Needed: 400 a year, two for each sliding yoke that holds a track's idler wheel. Datum: the idler's axis, x forward; widths are from the wheel's middle plane.

- The wheel's fixed axle ends 48.6 mm out, and is tapped M12, 25 deep.
- The track frame's wall lies 58.65 mm out; the yoke must slide past it.
- Guide rails above and below leave 61 mm between them.
- The yoke's back plate, 60 mm high, has its front face at x = -119 and reaches 58.15 mm out.
- Driving in reverse, the track pushes the idler back with 11 kN, half of it on each cheek.
- Mud gets everywhere.

Between axle and wall there are only 10 mm, and nothing may stand proud. I take S355 plate of 9.53 mm, which leaves 0.5 mm to slide, and sink the axle's screw flush. The countersink is 26.9 mm across at 90°, for an M12 head. It goes 6.7 mm deep and leaves 2.8 mm of straight hole under it. The cone also centres the axle.

At 60 mm high the cheek has 0.5 mm of play at each rail. It runs from the back plate to 30 mm ahead of the axis, 149 mm in all, and is welded to the back plate at its rear edge, with a fillet on the inside only: a bead on the outside, above or below would jam in the 0.5 mm to the wall and the rails. Stress doesn't decide anything: 5.5 kN on 60 × 9.53 mm is 10 MPa. The axle pushes at the inner face, 4.8 mm off the plate's middle, and that bending adds 29 MPa; S355 yields at 355 MPa.

The outline is a plain rectangle, laser-cut with its hole; only the countersink needs a drill press.

The part in CadQuery (millimetres):

```python
"""Yoke cheek. x and y run from the idler's axis; z = 0 is the inner face, 48.62 mm out from the wheel's middle plane, and z points outward."""

import cadquery as cq

T10 = 9.53
T16 = 15.88
CLEAR = {3: 3.4, 4: 4.5, 5: 5.5, 6: 6.6, 8: 9, 10: 11, 12: 13.5, 16: 17.5}
IDLER_SCREW = 12
IDLER_SINK = 26.9
YOKE_BACK = -135
YOKE_HEIGHT = 60

cheek = (
    cq.Workplane("XY", origin=(YOKE_BACK + T16, 0, 0))
    .box(30 - (YOKE_BACK + T16), YOKE_HEIGHT, T10, centered=(False, True, False))
    .faces(">Z")
    .workplane(origin=(0, 0, T10))
    .cskHole(CLEAR[IDLER_SCREW], IDLER_SINK, 90)
)

result = cheek
```
